Positions are from the motor's mounting face.

The shaft carries a stepper rotor and drives a pulley. Outside, the pulley needs 5 mm +0/-0.012, 4.5 mm over a flat, 20 to 25 mm of length, and a grub screw anywhere from 10 to 20 mm out. Inside, two bearings with 5 mm bores sit from 0 to 5 mm and from 32 to 37 mm. Between them, from 10 to 29.5 mm, two rotor stacks with 5.03 mm holes must be gripped. They have to slide over the rest of the shaft first. The stacks are opposite magnetic poles, and no flux may pass between them through the shaft.

Loads are 0.4 N m of torque, 28 N sideways at 20 mm out, and 10 N endways. Pulleys may be pressed on with the rear end supported; the motor's rear face is at 40 mm. The rotor's air gap is only 0.05 mm. Yearly need: 500,000.

Flux rules out ordinary steel, so the material is non-magnetic stainless 303. Ground 5 mm bar already meets the pulley and bearing fits, which leaves only the ends, grip and flat to cut.

The side load acts 22.5 mm from the front bearing's centre. It gives 28 × 22.5 / 12.3 mm³ = 51 MPa, and bends the shaft by about 0.007 mm between the bearings, a small share of the air gap.

A straight knurl raises the bar to 5.08 mm over the rotor's 19.5 mm, which is 0.05 mm tight in the stacks. Its 1 mm leads start the press fit. Everything else stays at 5 mm, so the stacks slide on.

The shaft is 61.5 mm long: 24 mm outside, and 0.5 mm past the rear bearing for the press support. The flat is milled 0.5 mm deep for 17 mm, with a 1 mm run-out, and so covers every grub screw position. The ends are chamfered 0.4 mm, and the rear one has a 60 degree centre hole.

The part in CadQuery (millimetres):

```python
"""Shaft. Its rear end is at z = 0, 37.5 mm behind the mounting face; z runs toward the pulley."""

import math
import cadquery as cq

REAR_L, STATOR_L, FRONT_L = 9, 22.5, 8.5
BODY_L = REAR_L + STATOR_L + FRONT_L
STACK_L = 9
MAGNET_T = 1.5
ROTOR_L = 2 * STACK_L + MAGNET_T
SHAFT_D, SHAFT_OUT, SHAFT_CHAMFER = 5, 24, 0.4  # NEMA 17 shaft, 5 +0/-0.012, of ground bar 5 h5
FLAT_DEPTH, FLAT_L, FLAT_RUNOUT = 0.5, 17, 1
CENTRE_DEPTH, CENTRE_ANGLE = 1.4, 60  # centre hole in the rear end
KNURL_D, KNURL_LEAD = 5.08, 1  # straight knurl, raised from the bar and tight in the stacks; drawn plain
ROTOR_Z = REAR_L + (STATOR_L - ROTOR_L) / 2
SHAFT_Z = 2.5
SHAFT_L = BODY_L + SHAFT_OUT - SHAFT_Z
KNURL_Z = ROTOR_Z - SHAFT_Z

shaft = (
    cq.Workplane("XZ")
    .polyline([
        (0, CENTRE_DEPTH),
        (CENTRE_DEPTH * math.tan(math.radians(CENTRE_ANGLE / 2)), 0),
        (SHAFT_D / 2 - SHAFT_CHAMFER, 0),
        (SHAFT_D / 2, SHAFT_CHAMFER),
        (SHAFT_D / 2, KNURL_Z),  # the knurl runs out in a lead at each end
        (KNURL_D / 2, KNURL_Z + KNURL_LEAD),
        (KNURL_D / 2, KNURL_Z + ROTOR_L - KNURL_LEAD),
        (SHAFT_D / 2, KNURL_Z + ROTOR_L),
        (SHAFT_D / 2, SHAFT_L - SHAFT_CHAMFER),
        (SHAFT_D / 2 - SHAFT_CHAMFER, SHAFT_L),
        (0, SHAFT_L),
    ])
    .close()
    .revolve(360, (0, 0, 0), (0, 1, 0))
)

flat = (
    cq.Workplane("XZ")
    .center(SHAFT_D - FLAT_DEPTH, SHAFT_L)
    .rect(SHAFT_D, 2 * (FLAT_L + FLAT_RUNOUT))
    .extrude(SHAFT_D, both=True)
    .edges("|Y")
    .fillet(FLAT_RUNOUT)
)

result = shaft.cut(flat)
```
